This piece closes the valve chamber of a silane flow controller, stops the plunger and carries the sleeve in which the plunger moves. Heights count from the body's top face, on the valve axis. The body has a 16 mm recess and four M3 threads, 6 mm deep, on a 17.5 mm square. A spacer ring of 15.95 mm rises from the recess to 9.1 mm and must be centred; a wave washer above it needs 0.9 mm. The plunger's 6.5 mm shaft passes through, and its 8 mm shoulder must stop at 10 mm. A sleeve of 8.45 mm outside and 7 mm bore joins the top, gas-tight. A round solenoid can, 25.5 mm across, sits flat on top. The body is 25 mm wide, and a housing wall stands 13.2 mm from the axis. The chamber sees vacuum and up to 64 bar. Make 4,000 a year.

The plunger's stop and the sleeve's seat together set lift and air gap, so I turn both to within 0.02 mm of their heights above the foot, from sawn 316L bar. The outline is 25 mm square, as wide as the body, and 12.5 mm high.

A 16 mm bore fits over the spacer ring and ends in a roof at 10 mm. That roof is the plunger's stop and also backs the wave washer. The 7 mm throat leaves 0.25 mm round the shaft. In the top, a seat 8.5 mm wide and 0.8 mm deep takes the sleeve for welding.

The foot is opened to 19.7 mm, 1.15 mm deep, for a 1.5 mm O-ring, squeezed by 23%. At 64 bar the screws carry 6.4 × 305 = 1,950 N, or 490 N each. Their heads sit in recesses 5.5 mm deep, below the can, on 7 mm of metal. Between screw hole and O-ring 0.8 mm remains.

CAD program (OpenSCAD, mm):

```openscad
// Flange.

$fn = 96;

CLEAR = 3.4;
BODY_W = 25;
CHAMBER_D = 16;
GLAND_DEEP = 1.15;
GLAND_OVER = 3.7;
FLANGE_H = 12.5;
FLANGE_D = 31.6;
FLANGE_BREAK = 0.25;
BOLT_SQUARE = 17.5;
BOLT_SEAT = 7;
BOLT_RECESS = 5.8;
BOLTS = [for (p = [[-1, -1], [1, -1], [1, 1], [-1, 1]]) p * BOLT_SQUARE / 2];
ROOF_DEEP = 10;
THROAT_D = 7;
SLEEVE_D = 8.5;
SLEEVE_SUNK = 0.8;
eps = 0.01;

module rod(d, z0, z1) {
    translate([0, 0, z0])
        cylinder(d = d, h = z1 - z0);
}

// Revolves a contour of [diameter, z], closed along the axis.
module turned(points) {
    rotate_extrude()
        polygon(concat(
            [[0, points[0][1]]],
            [for (p = points) [p[0] / 2, p[1]]],
            [[0, points[len(points) - 1][1]]]
        ));
}

FLANGE_BORE = [
    [CHAMBER_D + GLAND_OVER, -eps],
    [CHAMBER_D + GLAND_OVER, GLAND_DEEP],
    [CHAMBER_D + 0.6, GLAND_DEEP],
    [CHAMBER_D, GLAND_DEEP + 0.5],
    [CHAMBER_D, ROOF_DEEP],
    [THROAT_D + 0.4, ROOF_DEEP],
    [THROAT_D, ROOF_DEEP + 0.2],
    [THROAT_D, FLANGE_H + eps]
];

module flange() {
    difference() {
        intersection() {
            turned([
                [FLANGE_D, 0],
                [FLANGE_D, FLANGE_H - FLANGE_BREAK],
                [FLANGE_D - 2 * FLANGE_BREAK, FLANGE_H]
            ]);
            cube([BODY_W, BODY_W, 4 * FLANGE_H], center = true);
        }
        turned(FLANGE_BORE);
        rod(SLEEVE_D, FLANGE_H - SLEEVE_SUNK, FLANGE_H + eps);
        for (p = BOLTS)
            translate(p) {
                rod(CLEAR, -eps, FLANGE_H + eps);
                rod(BOLT_RECESS, BOLT_SEAT, FLANGE_H + eps);
            }
    }
}

flange();
```
